This link joins the shoulder and elbow drives of a 165 kg robot. Sizes count from the shoulder axis and the shoulder drive's end face. The robot's centre plane, where the load hangs, lies 171 mm inboard.

- Shoulder drive: 280 mm spigot, eighteen M16 on 220, peak 11,000 N m.
- Elbow drive: axis 1,050 mm above, face 43 mm further out, 245 mm spigot, fifteen M16 on 184, peak 9,000 N m.
- Balancer fork: 40 mm pin in bushes of 46 outside, 260 mm behind the shoulder axis, centred 99 mm out, with a 43 mm gap. It pulls up to 27.8 kN, at full forward lean, and then nearly square to the line from the pin to the shoulder axis. With the arm upright it pulls along that line, and leaning back it pulls to the other side.
- Shoulder dampers (250 kN) are met at 80.6° forward and 60.6° back. Their tops are 195 ahead and 94 below the axis, and 228 behind and 24 below, centred 29 mm inboard.
- Elbow dampers (46 kN, 32 mm wide, centred 12 mm inboard) close on a 44 mm wide stop, 202 mm below the elbow axis.
- A 70 mm cable bundle runs from shoulder to elbow.
- Sixty a year.

The load hangs well inboard of the link, so it twists as well as bends. A closed box suits both, and it hides the cables. With a crank lug, two horns and a stop to carry as well, I cast it in ductile iron; sixty a year justify the pattern.

The walls are 18 mm. The box is widest at the shoulder, 364 mm, and narrows toward the elbow. Round windows of 280 and 236 mm in the outer face lie opposite the drives. They let a tool reach both screw circles, and the cable bundle goes in by one and out by the other.

The crank lug is 40 wide, so it runs in the 43 mm fork. Beside its 46 mm bore 2 × 19 × 40 = 1,520 mm² of iron remain, which the balancer loads to 18 MPa. The neck behind it bears more, for the pull bends it: 65 mm from the pin it is 58 high, and 27,800 × 65 / (40 × 58² / 6) = 81 MPa. That is a third of the 250 MPa at which a common ductile iron yields. The bending reverses whenever the arm swings past upright, but 81 MPa is also below the 120 MPa or so that such iron, notched, bears in lasting reversal.

Two horns are angled to land flat on the shoulder dampers. A 44 mm tongue below the elbow meets the others. Only the drive seats, screw faces, lug bore and holes are machined.

The part in build123d (millimetres):

```python
"""Lower arm.

The origin is on the shoulder axis in the robot's centre plane, 171 inboard of the shoulder drive's end face. x is forward and z up; stations across the link run outward, toward -y.
"""

import math
from functools import cache
from typing import NamedTuple
from build123d import *

def across(x=0, z=0):
    """Side view (x, z) about an axis across a link; stations run to the robot's right."""
    return Plane((x, 0, z), x_dir=(1, 0, 0), z_dir=(0, -1, 0))


def along(y=0, z=0):
    """Front view (y, z) about an axis along a link; stations run forward."""
    return Plane((0, y, z), x_dir=(0, 1, 0), z_dir=(1, 0, 0))


def upright(x=0, y=0):
    return Plane((x, y, 0), x_dir=(1, 0, 0), z_dir=(0, 0, 1))


def radial(at, angle, station):
    """A plane on the axis of another, at a station; its own stations are radii, in the direction of angle."""
    return Plane(at.offset(station).origin, x_dir=at.z_dir, z_dir=at.from_local_coords(polar(1, angle)) - at.origin)


def polar(radius, angle, x=0, y=0):
    return x + radius * math.cos(math.radians(angle)), y + radius * math.sin(math.radians(angle))


def ring(d, count, first=None):
    first = 180 / count if first is None else first
    return tuple(polar(d / 2, first + 360 * k / count) for k in range(count))


def grid(us, vs):
    return tuple((u, v) for k, u in enumerate(us) for v in (vs[::-1] if k % 2 else vs))


def both(size):
    return -size, size


def oblong(u0, u1, v0, v1, radius=0):
    return (u0, v0, radius), (u1, v0, radius), (u1, v1, radius), (u0, v1, radius)


def mirrored(half):
    """A whole outline from its right half."""
    return (*half, *((-p[0], *p[1:]) for p in half[::-1]))


PLAN, SIDE, FRONT = upright(), across(), along()
PITCH = {3: 0.5, 4: 0.7, 5: 0.8, 6: 1, 8: 1.25, 10: 1.5, 12: 1.75, 14: 2, 16: 2, 20: 2.5}  # ISO 261
CLEARANCE = {3: 3.4, 4: 4.5, 5: 5.5, 6: 6.6, 8: 9, 10: 11, 12: 13.5, 14: 15.5, 16: 17.5, 20: 22}  # ISO 273 medium
COUNTERBORE = {6: 11, 8: 15, 10: 18, 12: 20, 16: 28, 20: 36}  # DIN 974
COUNTERSINK = 2.24  # ISO 10642: the head of 90 degrees, in thread diameters


class Holes(NamedTuple):
    """Equal holes from station mouth to floor. kind: through, blind, flat, ream, blind ream or tap (thread: its length, if blind)."""
    at: Plane
    points: tuple
    d: float
    mouth: float
    floor: float
    kind: str = "through"
    thread: float = 0
    countersink: float = 0


class Seat(NamedTuple):
    """A round machined room, open inside core. kind: bore (fits, with a lead-in), face, slit, groove, spigot (core stays and fits), or back (behind a flange; core stays)."""
    at: Plane
    d: float
    mouth: float
    floor: float
    core: float = 0
    kind: str = "bore"


class Pad(NamedTuple):
    """A milled flat of any outline."""
    at: Plane
    points: tuple
    mouth: float
    floor: float


class Screws(NamedTuple):
    """A screw pattern: the heads bear at station head, the thread begins at face."""
    d: int
    length: int
    points: tuple
    head: float
    face: float
    standard: str = "ISO4762"

    @property
    def way(self):
        return 1 if self.face > self.head else -1

    def clear(self, at=PLAN):
        return Holes(at, self.points, CLEARANCE[self.d], self.head, self.face, countersink=COUNTERSINK * self.d if self.standard == "ISO10642" else 0)

    def sunk(self, depth, at=PLAN):
        return Holes(at, self.points, COUNTERBORE[self.d], self.head - self.way * depth, self.head, "flat")

    def tapped(self, at=PLAN, through=0):
        if through:
            return Holes(at, self.points, self.d, self.face, self.face + self.way * through, "tap")
        thread = math.ceil(self.length - abs(self.face - self.head) + 2 * PITCH[self.d])
        return Holes(at, self.points, self.d, self.face, self.face + self.way * math.ceil(thread + 2 * PITCH[self.d]), "tap", thread)

    def places(self, at=PLAN):
        return [at.location * Pos(u, v, self.head) * Rot(180 * (self.way > 0), 0, 0) for u, v in self.points]


class Reducer(NamedTuple):
    """A cycloidal reducer: the case seats at station 0 and the carrier looks forward. Pairs are (diameter, station)."""
    flange: tuple
    pilot: tuple
    tail: tuple
    body: tuple
    carrier: tuple
    bore: float
    case_screws: Screws
    carrier_screws: Screws
    ratio: float


SHOULDER_X = 300
SHOULDER_Z = 715
LOWER_ARM_L = 1050
J2_RANGE = (-60, 80)
J2_OVERRUN = 0.6
STOCK = 3
LEAD = 0.8
ZERO_HOLE = (6, 9)  # H7; at zero, the holes on both sides of a joint take the two pins of the mastering gauge
BUFFER = (50, 32, 26)
J2 = Reducer((370, 30), (328, -24), (310, -72), (312, 42), (280, 51), 56, Screws(12, 50, ring(348, 24), 30, 0), Screws(16, 50, ring(220, 18), 75, 51), 192)
J3 = Reducer((325, 25), (275, -24), (258, -48), (270, 37), (245, 74), 56, Screws(12, 45, ring(300, 16), 25, 0), Screws(16, 45, ring(184, 15), 96, 74), 171)


def zero_hole(at, angle, station, radius):
    return Holes(radial(at, angle, station), ((0, 0),), ZERO_HOLE[0], radius + 1, radius - ZERO_HOLE[1], "blind ream")


TOWER_R = 200
TOWER_FACE = 120
J2_BUFFERS = ((495, -142, 595), (72, -142, 665))
BALANCER_S = 270
CRANK_R = 260
LUG_HALF = 20
LUG_R = 42
BUSH = (40, 46, 20)  # ISO 4379
SHOULDER_HUB_R, ELBOW_HUB_R, ARM_WAIST, ARM_WALL = 182, 140, 137, 18
ARM_INNER, ARM_OUTER, SHOULDER_FACE, ELBOW_FACE = 146, 390, 165, 180
SHOULDER_WINDOW, ELBOW_WINDOW = 280, 236
ELBOW_POCKET = (J3.carrier[0] - 2 * STOCK, 211)  # as cast
ARM_PADS = (*grid(both(76), (205,)), *grid(both(68), (805,)))
NAME_PAD, NAME_PAD_H = oblong(*both(62), 355, 735, 14), 2
HORN_FACE, TONGUE_HALF, TONGUE_R = 124, 22, 170  # what meets the stops of J2 and J3
ELBOW_HALF = 140


def outline(points, at=PLAN):
    """A sketch through (u, v) points; a third number rounds that corner."""
    if sum(a[0] * b[1] - a[1] * b[0] for a, b in zip(points, (*points[1:], points[0]))) < 0:
        points = points[::-1]
    with BuildSketch(at, mode=Mode.PRIVATE) as sketch:
        Polygon(*(p[:2] for p in points), align=None)
        for u, v, radius in (p for p in points if len(p) > 2 and p[2]):
            fillet(sketch.vertices().sort_by_distance((u, v, 0))[0], radius)
    return sketch.sketch


def slab(points, start, end, at=PLAN, mode=Mode.ADD, taper=0, edge=0):
    """Extrudes an outline between two stations; edge rounds the rim at the end."""
    solid = extrude(outline(points, at.offset(start)), end - start, taper=taper, mode=Mode.PRIVATE).solid()
    if edge:
        rim = solid.faces().sort_by(Axis(at.origin, at.z_dir))[-1 if end > start else 0]
        solid = solid.fillet(edge, rim.edges())
    add(solid, mode=mode)


def turned(profile, at=PLAN, mode=Mode.ADD):
    """Revolves (radius, station) points."""
    revolve(outline(profile, Plane(at.origin, x_dir=at.x_dir, z_dir=-at.y_dir)), Axis(at.origin, at.z_dir), mode=mode)


def barrel(d, start, end, at=PLAN, mode=Mode.ADD, points=((0, 0),)):
    with Locations(at.offset((start + end) / 2)), Locations(*points):
        Cylinder(d / 2, abs(end - start), mode=mode)


def machine(cuts):
    """Subtracts holes, seats and pads."""
    for cut in cuts:
        way = 1 if cut.floor > cut.mouth else -1
        if isinstance(cut, Pad):
            slab(cut.points, cut.mouth, cut.floor, cut.at, Mode.SUBTRACT)
        elif isinstance(cut, Seat):
            r, inner = cut.d / 2, cut.core / 2 * (cut.kind in ("spigot", "back"))
            wall = [(r, cut.mouth + way * LEAD), (r + LEAD, cut.mouth)] if cut.kind == "bore" else [(r, cut.mouth)]
            turned([(inner, cut.mouth), (inner, cut.floor), (r, cut.floor), *wall], cut.at, Mode.SUBTRACT)
        else:
            r = cut.d / 2
            profile = [(0, cut.mouth), (r, cut.mouth)]
            if cut.countersink:
                profile[1:] = (cut.countersink / 2, cut.mouth), (r, cut.mouth + way * (cut.countersink / 2 - r))
            if cut.thread:
                profile += [(r, cut.mouth + way * cut.thread), (r := r - PITCH[cut.d] / 2, cut.mouth + way * cut.thread)]
            point = 0.6 * r * (bool(cut.thread) or "blind" in cut.kind)
            hole = revolve(outline([*profile, (r, cut.floor), (0, cut.floor + way * point)], Plane.XZ), Axis.Z, mode=Mode.PRIVATE)
            with Locations(cut.at), Locations(*cut.points):
                add(hole, mode=Mode.SUBTRACT)


def machined(casting, cuts):
    with BuildPart() as piece:
        add(casting)
        machine(cuts)
    return piece.part


def arm_body(inset, inner, edge):
    """The lower arm's box, or with an inset the room in it: waisted in side view, crowned and sloped at both ends in front view."""
    low, high, waist, outer = SHOULDER_HUB_R - inset, ELBOW_HUB_R - inset, ARM_WAIST - inset, ARM_OUTER - inset
    with BuildPart(mode=Mode.PRIVATE) as box:
        with BuildSketch(SIDE.offset(inner)):
            with BuildLine():
                a, b = polar(low, 4), polar(high, 0, 0, LOWER_ARM_L)
                for side in both(1):
                    Spline((side * a[0], a[1]), (side * waist, LOWER_ARM_L / 2), (side * b[0], b[1]), tangents=(polar(1, 90 + 4 * side), (0, 1)))
                ThreePointArc(a, (0, -low), (-a[0], a[1]))
                ThreePointArc(b, (0, LOWER_ARM_L + high), (-b[0], b[1]))
            make_face()
        extrude(amount=300)
        slab(((0, -220), (62 - outer, -220), (-outer, 170, 1500), (-outer, 830, 1200), (76 - outer, 1230), (0, 1230)), -250, 250, FRONT, Mode.INTERSECT)
        fillet([e for e in box.edges() if e.bounding_box().max.Y < -250], edge)
        fillet(box.faces().sort_by(Axis.Y)[-1].edges(), 10)
    return box.part


@cache
def lower_arm_casting():
    shoulder_floor, elbow_floor = TOWER_FACE + J2.carrier_screws.head + STOCK, ELBOW_HALF + J3.carrier_screws.head + STOCK
    top = across(0, LOWER_ARM_L)
    with BuildPart() as room:
        add(arm_body(ARM_WALL, ARM_INNER + ARM_WALL, 14))
        barrel(460, 0, shoulder_floor, SIDE, Mode.SUBTRACT)
        slab(NAME_PAD, ARM_OUTER - ARM_WALL - 1, ARM_OUTER - ARM_WALL + 2 * NAME_PAD_H, SIDE, taper=40)  # the pad is cored out, so that it freezes before the wall that feeds it
        turned(((0, 0), (280, 0), (280, ELBOW_FACE + 28), (170, ELBOW_FACE + 28), (145, elbow_floor), (0, elbow_floor)), top, Mode.SUBTRACT)
    with BuildPart() as casting:
        add(arm_body(0, ARM_INNER, 26))
        slab(((-260, -260), (260, -260), polar(340, 57), polar(208, 57), (0, 248, 208), polar(208, 123), polar(340, 123)), 0, SHOULDER_FACE + 1, SIDE, Mode.SUBTRACT)
        slab(mirrored(((TONGUE_HALF, LOWER_ARM_L - TONGUE_R, 4), (TONGUE_HALF, 775, 15), (200, 775), (200, 1250))), 0, ELBOW_FACE + 1, SIDE, Mode.SUBTRACT)
        barrel(320, SHOULDER_FACE - STOCK, SHOULDER_FACE + 5, SIDE)
        barrel(268, ELBOW_FACE - STOCK, ELBOW_FACE + 5, top)
        for (x, _, z), lean in zip(J2_BUFFERS, (J2_RANGE[1] + J2_OVERRUN, J2_RANGE[0] - J2_OVERRUN)):  # horns, which land flat on the buffers
            side, u, v = math.copysign(1, lean), x - SHOULDER_X, z + BUFFER[2] - SHOULDER_Z
            horn = ((u - 29 * side, v, 4), (u + 34 * side, v, 4), (u + 40 * side, v + 55, 6), (TOWER_R * side, v + 55, 6))
            slab(horn, HORN_FACE, SHOULDER_FACE + 10, Plane(Rot(0, -lean, 0) * SIDE.location))
        for u, v in ARM_PADS:
            turned(((0, ARM_OUTER - 14), (36, ARM_OUTER - 14), (26, ARM_OUTER + 4, 3), (0, ARM_OUTER + 4)), across(u, v))
        slab(NAME_PAD, ARM_OUTER - 4, ARM_OUTER + NAME_PAD_H, SIDE, taper=40)
        neck = ((-150, 85), (-195, 29, 14), (-CRANK_R, LUG_R - 1))
        slab((*neck, *((p[0], -p[1], *p[2:]) for p in neck[::-1])), BALANCER_S - LUG_HALF, BALANCER_S + LUG_HALF, SIDE)
        barrel(2 * LUG_R, BALANCER_S - LUG_HALF, BALANCER_S + LUG_HALF, across(-CRANK_R))
        add(room.part, mode=Mode.SUBTRACT)
        barrel(BUSH[1] - 8, BALANCER_S - LUG_HALF, BALANCER_S + LUG_HALF, across(-CRANK_R), Mode.SUBTRACT)
        barrel(SHOULDER_WINDOW, 260, 420, SIDE, Mode.SUBTRACT)
        barrel(ELBOW_POCKET[0], 0, ELBOW_POCKET[1], top, Mode.SUBTRACT)
        barrel(ELBOW_WINDOW, 260, 420, top, Mode.SUBTRACT)
    return casting.part


J2_IN_ARM, J3_IN_ARM = SIDE.offset(TOWER_FACE), across(0, LOWER_ARM_L).offset(ELBOW_HALF)
LOWER_ARM_CUTS = [
    Holes(SIDE, ARM_PADS, 6.6, ARM_OUTER + 4, ARM_OUTER - 30), Holes(SIDE, ARM_PADS[:2], 6.6, HORN_FACE, HORN_FACE + 78), Holes(SIDE, ARM_PADS[2:], 6.6, ARM_INNER, ARM_INNER + 70),
    Seat(SIDE, 326, SHOULDER_FACE - STOCK, SHOULDER_FACE, 0, "face"), Seat(SIDE, J2.carrier[0], SHOULDER_FACE, TOWER_FACE + J2.carrier[1]),
    Seat(across(0, LOWER_ARM_L), 274, ELBOW_FACE - STOCK, ELBOW_FACE, ELBOW_POCKET[0], "face"), Seat(across(0, LOWER_ARM_L), ELBOW_POCKET[0] - 4, ELBOW_POCKET[1], ELBOW_HALF + J3.carrier[1], 0, "face"),
    Seat(across(0, LOWER_ARM_L), J3.carrier[0], ELBOW_FACE, ELBOW_HALF + J3.carrier[1], ELBOW_POCKET[0]),
    *(cut for unit, at in ((J2, J2_IN_ARM), (J3, J3_IN_ARM)) for cut in (unit.carrier_screws.sunk(STOCK, at), unit.carrier_screws.clear(at))),
    Seat(across(-CRANK_R), BUSH[1], BALANCER_S - LUG_HALF, BALANCER_S + LUG_HALF + 1, BUSH[1] - 8),
    zero_hole(SIDE, 180, 185, SHOULDER_HUB_R), zero_hole(across(0, LOWER_ARM_L), 180, 225, ELBOW_HUB_R),
]


@cache
def make_lower_arm():
    return machined(lower_arm_casting(), LOWER_ARM_CUTS)


def at(station, turn=0):
    return Pos(0, 0, station) * Rot(0, 0, turn)


result = make_lower_arm()
```
